Design the top of a micro servo's case: it closes the gear room, holds the output bearing and carries the servo on its mount. Origin is the middle of the servo's base, z up, in mm.

Below z 19.6 is a 23 × 12 body with a spigot 21.98 × 10.38 R5.09, centred at x 0.1. The bearing, 6 × 10 × 2.5, sits at x 6 from z 24.7; a Ø4.9 spline passes up through it. Horns sweep above z 29. The output gear is Ø9.8 and tops out at z 24.55. Pointed gear pins need support: Ø1.2 at x -0.14, tip z 26.8, and Ø1 at x -5.95, tip z 25.55. Their gears, with Ø9.5 wheels, end at z 24.62 and 22.92 and must be kept down. M1.4 screws at ±10.4, ±4.9 have Ø2 heads bearing at z 27.

The mounting frame closes round the body, its face at z 20.7, with M2 screws on 28.3 × 6.8 or two 28 apart. Stall puts 201 N on the bearing and about 120 N on the larger pin's tip. Yearly need: 20,000.

The bearing is loaded with up to 201 N and leaves only 0.5 mm of end wall. I choose 6061-T6, milled, with the gear room, bearing seat and pin guides cut in one clamping so that the gear centres hold.

The gear room is 22 × 10.4 mm with 5.1 mm corners, so the 10 mm bearing can pass up its round end into a seat 0.01 mm under size. The roof is relieved over the inner ring, and an 8.3 mm boss thickens it round the spline hole.

The pin guides are blind and 0.02 mm over the pins, with lead-ins, so the cover slides off. The shorter gear ends well below the ceiling, so a 3.2 mm post comes down to z 23 and leaves it 0.08 mm of end play.

The screw heads lie in open corner recesses. Their 1.4 mm inner radius keeps them 0.3 mm clear of the bearing seat. Ears 1.2 mm thick and 32 mm over all carry four 2.4 mm holes and two open slots for either screw pattern.

The model, in CadQuery:

```python
"""Gear cover."""

import math
import cadquery as cq

CASE_L, CASE_W, CASE_H, CORNER_R = 23, 12, 27.6, 0.7
UPPER_SEAM = 19.6
EDGE, SEAM_EDGE, LEAD_IN = 0.2, 0.1, 0.2  # chamfers
EAR_SPAN, EAR_Z, EAR_T, EAR_R, EAR_EDGE = 32, 20.7, 1.2, 0.8, 0.15
EAR_HOLE_D, EAR_PITCH_X, EAR_PITCH_Y = 2.4, 28.3, 6.8  # micro servo mount for M2 screws
EAR_SLOT_W, EAR_SLOT_X = 2.1, 13.9
BOSS_D, BOSS_H, BOSS_EDGE, SPLINE_HOLE_D = 8.3, 1, 0.55, 5.3
SCREW_PITCH_X, SCREW_PITCH_Y = 20.8, 9.8
RECESS, RECESS_R, RECESS_DEPTH = 2.4, 1.4, 0.6
WINDOW_TOP = 18.3
GEAR_ROOM, GEAR_ROOM_X = (22, 10.4, 5.1), 0.1  # length, width and corner radius; the upper bearing passes its round end
SCREW_CLEAR = 1.5
MODULE = 0.3
PRESSURE_ANGLE = 20


def involute(angle):
    return math.tan(angle) - angle


def centres(small, large):
    """Working centre distance of two shifted gears."""
    (small_teeth, small_shift), (large_teeth, large_shift) = small, large
    teeth, pressure = small_teeth + large_teeth, math.radians(PRESSURE_ANGLE)
    working, goal = pressure, involute(pressure) + 2 * math.tan(pressure) * (small_shift + large_shift) / teeth
    for _ in range(6):
        working -= (involute(working) - goal) / math.tan(working) ** 2
    return MODULE * teeth / 2 * math.cos(pressure) / math.cos(working)


# teeth and shift of each gear
PINION = (8, 0.6)
THIRD_WHEEL = (30, -0.2)
THIRD_PINION, OUTPUT_GEAR = (9, 0.7), (31, -0.2)
CENTRE_PIN_D = 1.2
CENTRE_PIN_L = 8.5
SIDE_PIN_D = 1
SIDE_PIN_L = 6
GUIDE_PLAY = 0.02
GUIDE_ROOM = 0.3
BEARING_PRESS = 0.01
OUTPUT_X = 6
CENTRE_X = OUTPUT_X - centres(THIRD_PINION, OUTPUT_GEAR)
SIDE_X = CENTRE_X - centres(PINION, THIRD_WHEEL)
GAP = 0.1
FACE_GAP = 0.15
WHEEL_GAP = 0.2
FIRST_FACE, SECOND_FACE, THIRD_FACE, OUTPUT_FACE = 0.55, 0.5, 0.9, 2.2
WELL_WEB, BRIDGE_T = 0.4, 1
WELL_FLOOR = WINDOW_TOP + WELL_WEB
FIRST_Z = WELL_FLOOR + FACE_GAP
BRIDGE_UNDER = FIRST_Z + FIRST_FACE + FACE_GAP
SECOND_Z = BRIDGE_UNDER + BRIDGE_T
THIRD_Z = SECOND_Z + SECOND_FACE + WHEEL_GAP
OUTPUT_Z = THIRD_Z + THIRD_FACE + WHEEL_GAP
CEILING = OUTPUT_Z + OUTPUT_FACE + FACE_GAP
POST_D, POST_Z = 3.2, 23  # the post holds the second gear down
PIN_GUIDES = [(CENTRE_X, CENTRE_PIN_D + GUIDE_PLAY, CEILING, WINDOW_TOP + CENTRE_PIN_L + GUIDE_ROOM),
              (SIDE_X, SIDE_PIN_D + GUIDE_PLAY, POST_Z, BRIDGE_UNDER + SIDE_PIN_L + GUIDE_ROOM)]
UPPER_BEARING = (6, 10, 2.5)
UPPER_SEAT_D = UPPER_BEARING[1] - BEARING_PRESS
UPPER_RELIEF_D = 7.8
SCREWS = [(sx * SCREW_PITCH_X / 2, sy * SCREW_PITCH_Y / 2) for sx, sy in ((-1, -1), (1, -1), (1, 1), (-1, 1))]
EAR_HOLES = [(sx * EAR_PITCH_X / 2, sy * EAR_PITCH_Y / 2) for sx, sy in ((-1, -1), (1, -1), (1, 1), (-1, 1))]


def level(z, x=0):
    return cq.Workplane("XY", origin=(x, 0, z))


def bore(x, d, mouth, end, edge):
    """A round pocket going up from its chamfered mouth."""
    r, depth = d / 2, end - mouth
    return (
        cq.Workplane("XZ", origin=(x, 0, mouth))
        .polyline([(0, 0), (r + edge, 0), (r, edge), (r, depth), (0, depth)])
        .close()
        .revolve(360, (0, 0), (0, 1))
    )


seat_top = CEILING + UPPER_BEARING[2]
ears = (
    level(EAR_Z)
    .rect(EAR_SPAN, CASE_W)
    .extrude(EAR_T)
    .edges("|Z")
    .fillet(EAR_R)
    .pushPoints([(-EAR_SPAN / 2, 0), (EAR_SPAN / 2, 0)])
    .slot2D(EAR_SPAN - 2 * EAR_SLOT_X + EAR_SLOT_W, EAR_SLOT_W)
    .cutBlind(EAR_T)
    .pushPoints(EAR_HOLES)
    .circle(EAR_HOLE_D / 2)
    .cutBlind(EAR_T)
    .faces(">Z")
    .edges()
    .chamfer(EAR_EDGE)
)
boss = level(CASE_H, OUTPUT_X).circle(BOSS_D / 2).extrude(BOSS_H).faces(">Z").edges().chamfer(BOSS_EDGE)
cover = (
    level(UPPER_SEAM)
    .rect(CASE_L, CASE_W)
    .extrude(CASE_H - UPPER_SEAM)
    .edges("|Z")
    .fillet(CORNER_R)
    .faces(">Z")
    .edges()
    .chamfer(EDGE)
    .faces("<Z")
    .edges()
    .chamfer(SEAM_EDGE)
    .union(ears)
    .union(boss)
)

# open corner recesses and screw holes
recesses = (
    level(CASE_H)
    .rarray(CASE_L, CASE_W, 2, 2)
    .rect(2 * RECESS, 2 * RECESS)
    .extrude(-RECESS_DEPTH)
    .edges("|Z")
    .fillet(RECESS_R)
)
screw_holes = level(UPPER_SEAM).pushPoints(SCREWS).circle(SCREW_CLEAR / 2).extrude(CASE_H - UPPER_SEAM)
cover = cover.cut(recesses).cut(screw_holes)

# gear room, with the post over the second gear
room_l, room_w, room_r = GEAR_ROOM
room = (
    level(UPPER_SEAM, GEAR_ROOM_X)
    .rect(room_l, room_w)
    .extrude(CEILING - UPPER_SEAM)
    .edges("|Z")
    .fillet(room_r)
)
post = level(POST_Z, SIDE_X).circle(POST_D / 2).extrude(CEILING - POST_Z)
cover = cover.cut(room).union(post)

# bearing seat, relieved over the inner ring
cover = (
    cover.cut(bore(OUTPUT_X, UPPER_SEAT_D, CEILING, seat_top, SEAM_EDGE))
    .cut(level(CEILING, OUTPUT_X).circle(UPPER_RELIEF_D / 2).extrude(seat_top + GAP - CEILING))
    .cut(level(CEILING, OUTPUT_X).circle(SPLINE_HOLE_D / 2).extrude(CASE_H + BOSS_H - CEILING))
)

# blind guides for the tips of the gear pins
for x, d, mouth, end in PIN_GUIDES:
    cover = cover.cut(bore(x, d, mouth, end, LEAD_IN))

result = cover
```
